Inside a BNC jack, this contact grips the plug's centre pin, which may be anything from 1.32 to 1.37 mm across.

It sits on the end of a 2.4 mm conductor. Count from the shoulder there: a spigot 1.45 mm across and 2.5 mm long enters your part, and your tip must lie at 10.0 mm. A ceramic bore of 2.7 mm surrounds it all. At assembly the contact passes through a 2.45 mm hole.

It should hold the smallest pin against a 0.5 N pull, and let the largest in with less than 10 N. It carries 3 A. The jack is baked at 300 °C again and again with the plug off, and the grip must not fade. The contact isn't exposed to the furnace that brazes the jack. We need 1,000 a year.

Repeated bakes at 300 °C would overage and soften beryllium copper, so I use 17-4PH stainless steel, age-hardened and gold-plated. The tube is turned and drilled first. A saw slits it last, while a stub holds it, so no clamp touches the fingers. Tumbling takes off the burrs.

At 2.2 mm outside it passes the hole. The 1.5 mm bore slips over the spigot and is welded there. Two crossed cuts, 0.4 mm wide and 6.5 long, make four fingers and leave 3.5 mm of solid tube at the root.

The throat is 1.1 mm, behind a 30° lead-in from 1.6 mm. A plug pin spreads each finger by 0.12 to 0.15 mm there and about 0.2 at the tip, within the 0.25 available. I estimate 1.5 to 1.9 N a finger. Four at 1.5 N with a friction of 0.1 hold 0.6 N, and with a friction of 0.2 the largest pin enters with about 7 N; both are to be tested. The root sees 1.9 N × 5.3 mm / 0.017 mm³, about 600 MPa, against a yield near 1,000.

The model, in build123d:

```python
"""Socket contact. Four spring fingers that grip the centre pin of a BNC plug."""

from math import radians, tan
from build123d import *

SOCKET_D = 2.2
SOCKET_L = 10
SOCKET_BORE = 1.5
THROAT_D, THROAT_L = 1.1, 1.2  # a plug's pin of 1.32 to 1.37 bears 1.5 to 1.9 N a finger
LEAD_IN_D, LEAD_IN_ANGLE = 1.6, 30
SLIT_W, SLIT_L = 0.4, 6.5


def half_section(*points):
    """Outline of a round piece, from (diameter, z) points."""
    return Polygon(*[(d / 2, z) for d, z in points], align=None)


lead_in_l = (LEAD_IN_D - THROAT_D) / 2 / tan(radians(LEAD_IN_ANGLE))
with BuildPart() as socket:
    with BuildSketch(Plane.XZ):
        half_section((SOCKET_BORE, 0), (SOCKET_D, 0), (SOCKET_D, SOCKET_L), (LEAD_IN_D, SOCKET_L),
                     (THROAT_D, SOCKET_L - lead_in_l), (THROAT_D, SOCKET_L - THROAT_L), (SOCKET_BORE, SOCKET_L - THROAT_L))
    revolve(axis=Axis.Z)
    with BuildSketch(Plane.XY.offset(SOCKET_L)):
        for turn in (0, 90):
            Rectangle(2 * SOCKET_D, SLIT_W, rotation=turn)
    extrude(amount=-SLIT_L, mode=Mode.SUBTRACT)

result = socket.part
```
